Lever, spring and lid switch of a centrifuge's latch are to be fitted on the bench and go into the housing as one unit. This part carries them. Datum: rotor axis and bench, front −y; mm.

- Fixes to housing bosses, 5 across, at (21, −72) and (−33, −72), ends at z 46.5. Tapping screws 2.2 × 6.5, heads 4.2 across, go in from below.
- Lever: 3 mm trunnions, 2.6 long, on y −80, z 49.8, outward from x −23.5 and x 13.3. It drops in from above. Its bar rests forward against a face at y −82.
- Spring: 6 across, inside 4.6, along y at x 9.5, z 38.5, from y −77.9 to −61.4. It pushes with 8 N, and 11 N when pressed.
- Switch: 13.3 × 5.3 × 7, top at z 28, plunger at (−23, −89), 3.5 off centre, turned −24°; leads leave at the far end. A rib under the housing's ledge, at x −30.2, ends 0.2 above the switch and keeps it down.
- A sliding pad, back face at y −85, x −15.5 to −0.5, needs backing.
- Room: z 26 to 52; in front of y −80 and left of x −16, from z 10.
- 20,000 a year.

Lever, spring and switch go in from above or from the front, and the screws from below, so the frame can be one ABS moulding with a straight pull. A 2 mm plate at z 26.5 ties the stations together.

Two forks with 3.2 mm slots take the trunnions. They are open at the top, and the housing's deck closes them once the unit is in. A wall between y −84.7 and −82 does two jobs: its rear face stops the lever, and its front face backs the pad with 0.3 mm of play.

The spring sits between two cheeks on a 12 mm peg, long enough to hold it while the lever is fitted. A window in the plate below lets the mould reach under the peg. Ribs carry the spring's 11 N to the near fork and screw well, so the plate does not bend.

The screw wells rise to the bosses, whose ends stand in shallow recesses and locate the frame. The switch drops into a fitted pocket with a notch for its leads.

The part in CadQuery (millimetres):

```python
"""Latch frame. It carries lever, spring and lid switch, which go into the housing with it as one unit."""

from math import radians, tan
import cadquery as cq

WALL = 2
DECK = 54
SMALL_CLEAR = 2.7
SMALL_BOSS = 5
PLAY = 0.3
TONGUE_X = -21.5
HOOK_W = 4
SWITCH_SIZE, SWITCH_TURN, PLUNGER_AT, PLUNGER_OFF = (13.3, 5.3, 7), -24, (-23, -89), 3.5
SWITCH_TOP = 28
SWITCH_Z = SWITCH_TOP - SWITCH_SIZE[2]
RELEASE_X = 9.5
TAB_TOP = 35.2
PIVOT_Y = -80
PIVOT_Z = 49.8
ARM_W = 7.5
ARM_R = 2
TRUNNION_D = 3
TRUNNION_L = 2.6
PAD_X = -8
PAD_W = 15
PAD_BACK = -85
PEG_D = 4.3
PEG_L = 12
SPRING_L, SPRING_Z, SPRING_Y = 16.5, 38.5, PIVOT_Y + ARM_R + 0.1
LEVER_SPRING = (6, 0.7, 8, 21)
FRAME_Z, FRAME_SCREWS, SEAT_Z, WELL_ROOF, RIB_T = 26.5, [(21, -72), (-33, -72)], 46.5, 1.6, 1.4


def slope(angle):
    return tan(radians(angle))


def post(spots, d, z0, z1, draft=0.75):
    """Round posts or cored holes, d across at z0, that narrow toward z1."""
    high = abs(z1 - z0)
    start, axis = cq.Vector(0, 0, z0), cq.Vector(0, 0, 1 if z1 > z0 else -1)
    if draft:
        pin = cq.Solid.makeCone(d / 2, d / 2 - high * slope(draft), high, start, axis)
    else:
        pin = cq.Solid.makeCylinder(d / 2, high, start, axis)
    return cq.Workplane("XY").pushPoints(spots).eachpoint(lambda loc: pin.moved(loc))


def block(x, y, size, z0, z1, draft=1, corner=0):
    """A rib or pocket of this size at z0, that narrows toward z1; with a negative draft it widens."""
    high = abs(z1 - z0)
    if draft < 0:
        return block(x, y, [v - 2 * high * slope(draft) for v in size], z1, z0, -draft, corner)
    outline = cq.Sketch().rect(*size)
    if corner:
        outline = outline.vertices().fillet(corner)
    rib = cq.Workplane("XY").placeSketch(outline).extrude(high, taper=draft)
    if z1 < z0:
        rib = rib.rotate((0, 0, 0), (1, 0, 0), 180)
    return rib.translate((x, y, z0))


LEVER_SIDES = [(TONGUE_X - HOOK_W / 2, -1), (RELEASE_X + ARM_W / 2, 1)]
SWITCH_PLACE = cq.Location((*PLUNGER_AT, SWITCH_Z), (0, 0, SWITCH_TURN)) * cq.Location((-PLUNGER_OFF, 0, 0))
FRAME_BACK = SPRING_Y + SPRING_L + WALL + 0.5


def switch_pocket():
    """The lid switch's seat, with a notch at one end for its leads."""
    length, width, high = SWITCH_SIZE
    pocket = block(0, 0, (length + 0.2, width + 0.2), 0, high + 1, -1).union(
        block(-length / 2, 0, (4, 3.2), 1, high + 1, -4)
    )
    return pocket.val().moved(SWITCH_PLACE)


def peg_window():
    """The room under the spring's peg, through the frame's plate."""
    return block(RELEASE_X, SPRING_Y + SPRING_L - PEG_L / 2 - 0.7, (PEG_D + 2, PEG_L + 3), FRAME_Z, SPRING_Z, 3)


def frame_wells(grow):
    """The latch frame's two screw wells, with walls of this thickness."""
    return post(FRAME_SCREWS, 6 + 2 * grow, FRAME_Z, SEAT_Z - WELL_ROOF + 1.8 * grow)


top, stop, bore = FRAME_Z + WALL, PIVOT_Y - ARM_R, LEVER_SPRING[0] + 2 * PLAY
seat = SPRING_Y + SPRING_L
frame = (
    cq.Workplane("XY", origin=(0, 0, FRAME_Z))
    .polyline([(-33, -81.5), (-23, -86), (-17, PAD_BACK + PLAY), (2, PAD_BACK + PLAY), (3, stop + 1), (13.3, stop + 1), (13.3, stop - 1.3), (18, stop - 1.3), (27, -76),
               (27, FRAME_BACK), (-27, FRAME_BACK), (-39, -67), (-39, -77)])
    .close()
    .extrude(WALL)
)
# The wall that stops the lever and backs the pad
frame = frame.union(block(PAD_X + 1, (stop + PAD_BACK + PLAY) / 2, (PAD_W + 2, stop - PAD_BACK - PLAY), top, TAB_TOP, 0.6))
# Two forks for the trunnions; the deck shuts them
for x, s in LEVER_SIDES:
    frame = frame.union(block(x + s * (TRUNNION_L / 2 + 0.1), PIVOT_Y, (TRUNNION_L - 0.1, TRUNNION_D + 3.4), top, PIVOT_Z + 1.2, 0.6))
frame = frame.cut(
    cq.Workplane("YZ")
    .pushPoints([(PIVOT_Y, PIVOT_Z + 1.05)])
    .slot2D(2 + TRUNNION_D + 0.2, TRUNNION_D + 0.2, 90)
    .extrude(30, both=True)
)
# The spring's seat, with two cheeks and a long peg
frame = frame.union(
    block(RELEASE_X, seat + WALL - 5, (bore + 3.6, 10), top, SPRING_Z + bore / 2, 0.6)
    .cut(block(RELEASE_X, seat - 5.1, (bore + 0.2, 10), top, DECK, -0.6))
)
frame = frame.cut(peg_window())
frame = frame.union(
    cq.Solid.makeCone(PEG_D / 2, PEG_D / 2 - 0.4, PEG_L + 1, cq.Vector(RELEASE_X, seat + 1, SPRING_Z), cq.Vector(0, -1, 0))
)
# Ribs take the spring's push to the near fork and screw well, and stiffen the plate
brace, (well_x, well_y) = LEVER_SIDES[1][0] + RIB_T - 0.2, FRAME_SCREWS[0]
frame = (
    frame
    .union(block(brace, (PIVOT_Y + 2 + seat) / 2, (RIB_T, seat - PIVOT_Y - 2), top, SPRING_Z + 2, 0.6))
    .union(block((brace + well_x) / 2, well_y, (well_x - brace, RIB_T), top, SPRING_Z + 2, 0.6))
    .union(block(RELEASE_X - 20, seat + 1, (32, RIB_T), top, SPRING_Z, 0.6))
)
# The housing's bosses stand in the tops of the screw wells
frame = (
    frame
    .union(frame_wells(1.5))
    .cut(frame_wells(0))
    .cut(post(FRAME_SCREWS, SMALL_BOSS + 0.4, SEAT_Z + 2, SEAT_Z, 5))
    .cut(post(FRAME_SCREWS, SMALL_CLEAR, SEAT_Z, FRAME_Z, 0))
)
switch_box = block(0, 0, [v + 3.2 for v in SWITCH_SIZE[:2]], FRAME_Z - SWITCH_Z, -1.6, 1, 1.6)
frame = frame.union(switch_box.val().moved(SWITCH_PLACE)).cut(switch_pocket())

result = frame
```
